This upright half of a weather hood on a sea cage is open to the walkway and shades two electronics boxes, whose fronts stand 101 and 127 mm off its back plane. Measured from the top edge and centreline, seen from the walkway, a joint face at 40° to the back plane meets it 143 mm down and takes eight 8.7 mm posts at ±124 and ±228 mm, 50 and 125 mm up the slope, and a 24 mm cable bush 226 mm left, 23 mm up; the back takes M4 screws at ±122 mm, 156 and 297 mm down, and a brace on two 8.7 mm posts 64 mm left, 222 and 294 mm down. These posts stand on a 5 mm aluminium plate inside the back, 72 × 154 mm, from 149 to 303 mm down, which is held by M4 screws 38 and 90 mm left, 158 and 294 mm down. It meets salt, sun, 540 N of wind and a 190 N pull on the brace 436 mm below its lower post; 200 are needed a year, plus 200 of the other half, which has the same outline but other holes.

The two halves share an outline, so one vacuum-forming tool serves 400 formings a year, and only the drilling differs. White ASA stands sun and salt.

The bowl is 128 mm deep, which just covers the box that reaches 127 mm. At that depth 5 mm sheet thins to about 3.2 mm. The ends have 5° of draft and the lower wall 20°, so the part leaves the tool and water runs off the lower wall. Outer corners have 8 mm radii, which keep them from thinning sharply.

A flat rim, 560 × 368 mm, stiffens the open side against the wind. It has a 45 × 13 mm notch at each upper corner.

The posts get 9 mm holes, which locate the hood halves to 0.3 mm, and the M4 screws 4.5 mm. The pull on the brace draws its lower post outward with 190 × 508 / 72 = 1340 N and presses the upper one inward with 190 × 436 / 72 = 1150 N. The lower hole is 16 mm from the lower wall, but the upper one is in the middle of the flat, where 3.2 mm ASA alone would give way. The aluminium plate inside is therefore needed. Below, it bears on the ASA to within 7 mm of the flat's lower edge. Above, the push lifts it off the ASA, and its two upper M4 screws, 15 mm from the flat's upper edge, hold it: about the plate's lower edge they take (1150 × 81 - 1340 × 9) / 145 = 560 N, or 280 N each. There are also 5 mm holes in the ends and back.

CAD program (CadQuery, mm):

```python
"""Tray, the upright half of the hood. X runs from the centreline to the right as seen from the walkway, Y down from the top edge, Z from the rim's open face to the back, which is the tray's floor."""

from math import cos, radians, sin, tan
import cadquery as cq

SHELL_L, SHELL_W, SHELL_D = 560, 368, 128
WALL = 3.2  # what 5 mm sheet thins to
NOTCH_L, NOTCH_W, RIM_R = 45, 13, 4
TUB_L, TUB_START, TUB_END = 525, 13, 357
END_DRAFT, OUTER_DRAFT, FLANK_ANGLE = 5, 20, 40
FLANK_OFF = 6  # from the rim's seam edge out to the plane of the flank
TUB_R, LIP_R = 8, 4.5
END_HOLE_D, END_HOLE_Y, END_HOLE_Z = 5, (93, 314), (14, 56)
DRAIN_D, DRAIN_X, DRAIN_Y = 5, 238, 298  # drilled in both halves; they drain and air the other one
SPARE_HOLE_AT = (-200, 150)  # in the tray's floor
CLEAR = {2.5: 2.7, 3: 3.4, 4: 4.5, 6: 6.6, 12: 12.3}  # clearance holes by thread
SLEEVE_HOLE = 9
SEAM_BOLT_X, SEAM_BOLT_UP = (124, 228), (50, 125)
BUSH_D = 24
BUSH_X = 226
BUSH_UP = 23
CHASSIS_SCREW_X, CHASSIS_SCREW_Y = 122, (156, 297)
POST_PIPE_D = 42.7
POST_Y = 52
STAY = 25
STAY_BOLT_Y = (222, 294)
STAY_PLATE_Y = 226
STAY_PLATE_SCREWS = (52, 136)
LINER_GAP = 3.2


def flank_y(z, inset=0):
    """Y of a shell's flank at depth z, a given distance inside its outer face."""
    return (z * cos(radians(FLANK_ANGLE)) - FLANK_OFF + inset) / sin(radians(FLANK_ANGLE))


def end_x(z, inset=0):
    """X of a shell's end wall at depth z."""
    return TUB_L / 2 - z * tan(radians(END_DRAFT)) - inset / cos(radians(END_DRAFT))


def grid(pitch, centre=(0, 0)):
    """The four corners of a hole pattern."""
    return [(centre[0] + i * pitch[0] / 2, centre[1] + j * pitch[1] / 2) for i in (-1, 1) for j in (-1, 1)]


def shell_end(side, y, z):
    """A place on a shell's end wall, Z pointing out."""
    return cq.Location((side * end_x(z), y, z), (0, 1, 0), side * (90 - END_DRAFT))


SIDES = (-1, 1)
FLANK = cq.Location((0, flank_y(SHELL_D), SHELL_D), (1, 0, 0), FLANK_ANGLE)
SADDLE_BORE = POST_PIPE_D / 2 + LINER_GAP
STAY_Y = POST_Y + SADDLE_BORE - STAY / 2
SEAM_HOLES = [(side * x, -up) for side in SIDES for x in SEAM_BOLT_X for up in SEAM_BOLT_UP]
CHASSIS_HOLES = [(side * CHASSIS_SCREW_X, y) for side in SIDES for y in CHASSIS_SCREW_Y]
STAY_HOLES = [(-STAY_Y, y) for y in STAY_BOLT_Y]
STAY_PLATE_HOLES = grid(STAY_PLATE_SCREWS, (-STAY_Y, STAY_PLATE_Y))
SHELL_HOLES = [
    *[(shell_end(side, y, END_HOLE_Z[0]), END_HOLE_D) for side in SIDES for y in END_HOLE_Y],
    *[(shell_end(side, END_HOLE_Y[0], END_HOLE_Z[1]), END_HOLE_D) for side in SIDES],
    *[(FLANK * cq.Location((x, y, 0)), SLEEVE_HOLE) for x, y in SEAM_HOLES],
    *[(cq.Location((side * DRAIN_X, DRAIN_Y, SHELL_D)), DRAIN_D) for side in SIDES],
]
TRAY_HOLES = [
    *SHELL_HOLES,
    *[(shell_end(side, END_HOLE_Y[1], END_HOLE_Z[1]), END_HOLE_D) for side in SIDES],
    (FLANK * cq.Location((-BUSH_X, -BUSH_UP, 0)), BUSH_D),
    (cq.Location((*SPARE_HOLE_AT, SHELL_D)), END_HOLE_D),
    *[(cq.Location((x, y, SHELL_D)), CLEAR[4]) for x, y in (*CHASSIS_HOLES, *STAY_PLATE_HOLES)],
    *[(cq.Location((x, y, SHELL_D)), SLEEVE_HOLE) for x, y in STAY_HOLES],
]


def tub(inset):
    """A shell's bowl, a given distance inside its outer face."""
    top, low = SHELL_D - inset, -10
    band = lambda z: TUB_START + TUB_L / 2 - end_x(z, inset)
    outer = lambda z: TUB_END - z * tan(radians(OUTER_DRAFT)) - inset / cos(radians(OUTER_DRAFT))
    knee = (band(0) - flank_y(0, inset)) / (1 / tan(radians(FLANK_ANGLE)) - tan(radians(END_DRAFT)))
    ends = (
        cq.Workplane("XZ")
        .polyline([(side * end_x(z, inset), z) for side, z in ((-1, low), (1, low), (1, top + 1), (-1, top + 1))])
        .close()
        .extrude(SHELL_L, both=True)
    )
    return (
        cq.Workplane("YZ")
        .polyline([(band(low), low), (outer(low), low), (outer(top), top), (flank_y(top, inset), top), (band(knee), knee)])
        .close()
        .extrude(SHELL_L, both=True)
        .intersect(ends)
        .edges("not <Z")
        .fillet(TUB_R - inset)
    )


def rim():
    wide, narrow = SHELL_L / 2, SHELL_L / 2 - NOTCH_W
    return (
        cq.Workplane("XY")
        .polyline([(narrow, 0), (narrow, NOTCH_L), (wide, NOTCH_L), (wide, SHELL_W), (-wide, SHELL_W), (-wide, NOTCH_L), (-narrow, NOTCH_L), (-narrow, 0)])
        .close()
        .extrude(WALL)
        .edges("|Z")
        .fillet(RIM_R)
    )


def foot_edges(part, z):
    """The edges where something rises from the flat face at height z."""
    return [edge for face in part.faces("|Z").vals() if abs(face.Center().z - z) < 0.1 for wire in face.innerWires() for edge in wire.Edges()]


def shell():
    below = cq.Workplane("XY").rect(2 * SHELL_L, 3 * SHELL_W).extrude(-SHELL_D)
    part = tub(0).cut(below).union(rim())
    part = part.newObject(foot_edges(part, WALL)).fillet(LIP_R - WALL)
    part = part.cut(tub(WALL))
    return part.newObject(foot_edges(part, 0)).fillet(LIP_R)


part = shell()
for place, diameter in TRAY_HOLES:
    part = part.cut(cq.Workplane(cq.Plane(place)).circle(diameter / 2).extrude(WALL + 0.5, both=True))

result = part
```
